- Pivot for the fixed end of a hydraulic cylinder in a robot's arm. The same pin serves three cylinders.
- Datum: the middle of the cylinder's eye.
- Eye: 25 mm wide, bore 20 mm, self-lubricating; it swings about 10 degrees either way.
- Bosses: one each side, bore 20 mm, from 13.5 to 56 mm from the middle.
- At 56 mm each boss has a flat recess for a keeper disc, 34 mm across and 4 mm thick, with one countersunk M6 screw in its centre.
- Largest force: 59 kN across the pin, when a 60 mm cylinder is pushed back until its valve opens at 21 MPa.
- It must come out to either side for service.
- 120 a year.

59 kN on a 20 mm pin asks for strong steel. The load is spread over the eye and taken at the bosses' inner edges, so the pin bends with 29.5 kN x 7.25 mm = 214 N m. On its section of 780 mm3 that is 274 MPa, and shear adds 94 MPa on each side of the eye. Mild steel S235 would yield below that, so I use 42CrMo4.

The pin is a plain bar, turned and ground to 19.95 mm, which slides into the 20 mm bores by hand. A head would block one way out, so there is none.

It is 112 mm long and ends flush with both recess floors. Each end has an M6 thread, 14 mm deep, for the keeper's screw. The keepers then rest on the bosses and hold the pin both ways. Chamfers of 1 mm lead it in.

The part in CadQuery (millimetres):

```python
"""Base pin."""

import math
import cadquery as cq

PITCH = {3: 0.5, 4: 0.7, 5: 0.8, 6: 1, 8: 1.25, 10: 1.5, 12: 1.75, 14: 1.5, 16: 1.5, 18: 1.5, 20: 1.5, 24: 1.5, 25: 1.5, 30: 1.5}  # M14 and up are ports, glands and shaft nuts, fine
RUN = 0.05
SIDES = (-1, 1)  # near, far
PIN = 20
PIN_BOSS_FACE = 60
KEEPER = (34, 4)


def tapped(m, face, depth):
    """Blind threads from a face (depth < 0 runs against the normal), with the tap drill's run-out and point."""
    pitch, way = PITCH[m], math.copysign(1, depth)
    core, floor = round(m - pitch + 1e-6, 1) / 2, face + depth + way * 2 * pitch
    return (
        cq.Workplane("XZ")
        .polyline([(0, face), (m / 2, face), (m / 2, face + depth), (core, face + depth), (core, floor), (0, floor + way * 0.6 * core)])
        .close()
        .revolve(360, (0, 0), (0, 1))
    )


half = PIN_BOSS_FACE - KEEPER[1]
part = (
    cq.Workplane("XY")
    .circle((PIN - RUN) / 2)
    .extrude(half, both=True)
    .faces("<Z or >Z")
    .edges()
    .chamfer(1)
)
for s in SIDES:
    part = part.cut(tapped(6, s * half, -s * 14))

result = part
```
